Job: a fixed pivot for the steel link that guides a robot's door leaf. It stands on a 4 mm aluminium shelf, which is the datum. The shelf has a 4.5 mm hole there, countersunk on its far side, and nothing may stick out on that side.

The link is 4 mm thick and swings in a plane with its near face 13 mm from the shelf. It carries a plastic bush of 6 mm bore, 4 mm long, whose 1 mm flange faces the shelf. Below the link only air is needed. The link is put on after the post stands, and must come off again for service without disturbing it. Give it about 0.3 mm of end play.

Side load is up to 100 N when someone leans on an open leaf. Indoor air, no grease. 12,000 a year.

A small stepped round at 12,000 a year is bar lathe work. Nothing is welded to it, so free-cutting 11SMnPb30 is right, with nickel plating against rust.

The foot is 12 mm in diameter and 12 high, so its shoulder meets the bush's flange and puts the link at 13. The wide foot resists tipping: 100 N × 15 mm / 6 mm = 250 N in the screw. A countersunk M4 × 10 comes through the shelf and engages 6 mm of a 7.5 mm deep thread.

Above stands a 5.95 mm journal. Bending at the shoulder is 100 × 3 / 20.7 = 14 MPa.

A groove of 5 mm diameter and 0.75 width, starting at 17.3 mm, takes a standard clip. That is 0.3 over the link's far face, and the link lifts off once the clip is out. A 1.3 mm land backs the clip, and the tip is chamfered.

CAD program (build123d, mm):

```python
"""Link post."""

import math
from build123d import *

PITCH = {3: 0.5, 4: 0.7, 5: 0.8, 6: 1.0}  # ISO 261 coarse
BUSH_FLANGE = 1
ARM_T = 4
ARM_RISE = 13
JOURNAL_D = 5.95
END_PLAY = 0.3
CLIP_GROOVE = 5
CLIP_SLOT = 0.75
CLIP_LAND = 1.3
LINK_POST_D, LINK_POST_H, LINK_POST_THREAD = 12, ARM_RISE - BUSH_FLANGE, 7.5
LINK_POST_GRIP = ARM_RISE + ARM_T + END_PLAY
OVER = Rot(180, 0, 0)


def tapped_blind(place, size, depth):
    """A blind tapped hole down from a place: the thread, two pitches of core hole and the drill's point."""
    core, end = (size - PITCH[size]) / 2, depth + 2 * PITCH[size]
    outline = [(0, 0), (size / 2, 0), (size / 2, -depth), (core, -depth), (core, -end), (0, -end - core / math.tan(math.radians(59)))]
    return Solid.revolve(Face(Wire.make_polygon([(r, 0, z) for r, z in outline])), 360, Axis.Z).moved(place)


def turned(outline):
    """A piece turned about z from its outline (radius, z), which begins and ends on the axis."""
    with BuildPart() as piece:
        with BuildSketch(Plane.XZ):
            Polygon(*outline, align=None)
        revolve(axis=Axis.Z)
    return piece.part


def clip_end(grip):
    """A journal's end with the groove for its clip (radius, length)."""
    r, end = JOURNAL_D / 2, grip + CLIP_SLOT + CLIP_LAND
    return [(r, grip), (CLIP_GROOVE / 2, grip), (CLIP_GROOVE / 2, grip + CLIP_SLOT), (r, grip + CLIP_SLOT), (r, end - 0.4), (r - 0.4, end), (0, end)]


with BuildPart() as stud:
    add(turned([(0, 0), (LINK_POST_D / 2 - 0.3, 0), (LINK_POST_D / 2, 0.3), (LINK_POST_D / 2, LINK_POST_H), (JOURNAL_D / 2, LINK_POST_H), *clip_end(LINK_POST_GRIP)]))
    add(tapped_blind(OVER, 4, LINK_POST_THREAD), mode=Mode.SUBTRACT)

result = stud.part
```
